- Closes one end of a linear axis and carries its belt pulley. x runs outward from the face on the beam, z up from the base, y from the centre (mm).
- Pulley axis along y at x = 50, z = 45. Its two bearings, 75 outside and 16 wide, have inner faces at y = ±35. Pulley and bearings go in as one unit.
- Motor adapters fit either side face, at y = ±60: spigot 80 H7 × 3, M8 at x = 12 and 88, z = 13 and 72.
- Belt, 50 wide, enters at z = 18.7 and 71.3.
- Steel dust strip, 72 × 0.15, is clamped here at z = 74.5, under a steel bar 10 × 72 × 2.66 with its middle at x = 6.
- Beam: M8 threads at y = ±30, z = 9, 23 deep; 7 mm pins at y = ±37, z = 22, standing out 14.
- Two stop buffers with 4.4 stems, 7 long, at y = ±26, z = 83.5.
- Outer face, at z = 22: M8 threads for a foot at y = ±40; M8 openings into the bore at y = ±20, closed by grub screws.
- Belt pull on the pulley up to 3,900 N, towards the beam.
- Height limit 110. 2,000 needed yearly.

Five of the six sides carry holes or recesses, so a slice of hollow 6061-T6 section is milled all over. The bearing bore comes last, with both seats in one pass so that they line up.

The bore is 75.04 right through to a 70 mm shoulder at one side. The pulley unit slides in against it, and a groove for a 75 mm retaining ring holds it from the other side. Both side faces get the 80 mm recess and M8 threads, so the motor can go on either.

The beam's screws lie at z = 9, below the pulley but inside the bore's circle. Their 9 mm holes cross it between the bearings, each 0.5 clear of the nearer one. They must be tightened lightly, and the seat's looser fit allows for the squeeze.

Two windows, 55 × 10, let the belt in. A slot 12 deep takes the strip, with two M6 threads from the top to clamp it. The block is 100 × 120 × 91, and its top curves down to 83 at the outer end.

The part in CadQuery (millimetres):

```python
"""End housing."""

import math
import cadquery as cq

FRAME_W = 120
AXIS_Z = 45  # pulley axes above the base
THREAD = {5: (0.8, 4.2), 6: (1, 5), 8: (1.25, 6.8), 12: (1.5, 10.5)}
DRILL_POINT = 140
LEAD_IN = 0.3  # chamfer at a hole's mouth
EDGE_BREAK = 0.5
LIP_Z = (70.5, 73)
TIE_Y = 30
TIE_Z = 9
PIN_Y = 37
PIN_Z = 22
PIN_D = 7
PIN_L = 28
PIN_HOLE = PIN_L / 2 + 0.5
MAGNET_T = 1.5
STRIP_Z = LIP_Z[1] + MAGNET_T
HOUSING_L, HOUSING_H, HOUSING_FLAT, HOUSING_END_H = 100, 91, 55, 83
AXIS_X = 50
CENTRING_D, CENTRING_DEPTH = 80, 3  # H7, for the motor's adapter housing
MOTOR_HOLES = [(AXIS_X + dx, AXIS_Z + dz) for dx in (-38, 38) for dz in (-32, 27)]  # M8
MOTOR_THREAD = 14
FOOT_Y, FOOT_Z, FOOT_THREAD = 40, 22, 12  # M8 for a foot mounting
PLUG_Y = 20
PLUG_THREAD = 14
PLUG_DRILL = 31
TIE_HOLE, TIE_HEAD, TIE_SINK = 9, 14, 10
BEARING_B = 16
BEARING_Y = 35  # inner faces
SEAT_D, SHOULDER_D = 75.04, 70  # F7: the cartridge slides in, and stays free when the housing screws close the seat by 0.02
SEAT_END = BEARING_Y + BEARING_B
GROOVE_D, GROOVE_W = 78, 2.65  # DIN 472
GROOVE_Y = SEAT_END + 0.2  # leaves the cartridge end float
WINDOW_W, WINDOW_H, WINDOW_R, WINDOW_DEPTH, WINDOW_Z = 55, 10, 4.2, 31, (20, 71)  # for the belt's runs
STRIP_SLOT_W, STRIP_SLOT_H, STRIP_SLOT_DEPTH = 77, 3.5, 12
GRUB_X = 6
GRUB_Y = 32.5
GRUB_THREAD = 14.5
BUFFER_Y = 26
BUFFER_Z = 83.5
BUFFER_HOLE = 4
BUFFER_STEM = 7
SIDES = (-1, 1)


def turned(outline):
    """A solid of revolution about z from (radius, z) corners."""
    return cq.Workplane("XZ").polyline(outline).close().revolve(360, (0, 0, 0), (0, 1, 0)).val()


def point_length(d):
    return d / 2 / math.tan(math.radians(DRILL_POINT / 2))


def drilled(d, depth):
    """The room of a drilled hole that runs down from z = 0."""
    return turned([(0, 0), (d / 2 + LEAD_IN, 0), (d / 2, -LEAD_IN), (d / 2, -depth), (0, -depth - point_length(d))])


def drill_depth(d, thread):
    """A tap drill goes this deep for a blind thread."""
    return round(thread + 1.7 * THREAD[d][0], 1)


def tapped(d, thread, depth=None):
    """The room of a tapped hole that runs down from z = 0."""
    core, depth = THREAD[d][1] / 2, depth or drill_depth(d, thread)
    return turned([(0, 0), (d / 2 + LEAD_IN, 0), (d / 2, -LEAD_IN), (d / 2, -thread), (core, -thread), (core, -depth), (0, -depth - point_length(2 * core))])


def facing(at, outward):
    """A place on a face, its z along the face's normal."""
    return cq.Location(cq.Plane(origin=at, normal=outward))


side_y = FRAME_W / 2
housing = (
    cq.Workplane("XZ")
    .moveTo(0, 0)
    .lineTo(0, HOUSING_H)
    .lineTo(HOUSING_FLAT, HOUSING_H)
    .tangentArcPoint((HOUSING_L, HOUSING_END_H), relative=False)
    .lineTo(HOUSING_L, 0)
    .close()
    .extrude(side_y, both=True)
    .faces("<Y or >Y")
    .edges()
    .chamfer(EDGE_BREAK)
)

# bearing bore: retaining ring towards -y, shoulder towards +y, a centring recess on both sides
recess, seat = side_y - CENTRING_DEPTH, SEAT_D / 2
centring = [(CENTRING_D / 2, recess), (CENTRING_D / 2, side_y - EDGE_BREAK), (CENTRING_D / 2 + EDGE_BREAK, side_y), (0, side_y)]
bore = turned([*[(r, -z) for r, z in reversed(centring)], (SHOULDER_D / 2, -recess), (SHOULDER_D / 2, -SEAT_END), (seat, -SEAT_END),
               (seat, GROOVE_Y), (GROOVE_D / 2, GROOVE_Y), (GROOVE_D / 2, GROOVE_Y + GROOVE_W), (seat, GROOVE_Y + GROOVE_W),
               (seat, recess - EDGE_BREAK), (seat + EDGE_BREAK, recess), *centring])
housing = housing.cut(bore.moved(facing((AXIS_X, 0, AXIS_Z), (0, -1, 0))))
motor_hole = tapped(8, MOTOR_THREAD)
for side in SIDES:
    for x, z in MOTOR_HOLES:
        housing = housing.cut(motor_hole.moved(facing((x, side * side_y, z), (0, side, 0))))

# inner face
windows = (
    cq.Workplane("YZ")
    .pushPoints([(0, z) for z in WINDOW_Z])
    .rect(WINDOW_W, WINDOW_H)
    .extrude(WINDOW_DEPTH)
    .edges("|X")
    .fillet(WINDOW_R)
)
strip_slot = (
    cq.Workplane("YZ")
    .center(0, STRIP_Z + STRIP_SLOT_H / 2)
    .slot2D(STRIP_SLOT_W, STRIP_SLOT_H)
    .extrude(STRIP_SLOT_DEPTH)
)
housing = housing.cut(windows).cut(strip_slot)
for y, z, hole in ((PIN_Y, PIN_Z, drilled(PIN_D, PIN_HOLE)), (BUFFER_Y, BUFFER_Z, drilled(BUFFER_HOLE, BUFFER_STEM + 1))):
    for side in SIDES:
        housing = housing.cut(hole.moved(facing((0, side * y, z), (-1, 0, 0))))

# outer face
tie_hole = turned([(0, 0), (TIE_HEAD / 2 + LEAD_IN, 0), (TIE_HEAD / 2, -LEAD_IN), (TIE_HEAD / 2, -TIE_SINK), (TIE_HOLE / 2, -TIE_SINK), (TIE_HOLE / 2, -HOUSING_L), (0, -HOUSING_L)])
for y, z, hole in ((TIE_Y, TIE_Z, tie_hole), (FOOT_Y, FOOT_Z, tapped(8, FOOT_THREAD)), (PLUG_Y, FOOT_Z, tapped(8, PLUG_THREAD, PLUG_DRILL))):
    for side in SIDES:
        housing = housing.cut(hole.moved(facing((HOUSING_L, side * y, z), (1, 0, 0))))
grub_hole = tapped(6, GRUB_THREAD)
for side in SIDES:
    housing = housing.cut(grub_hole.moved(facing((GRUB_X, side * GRUB_Y, HOUSING_H), (0, 0, 1))))

result = housing
```
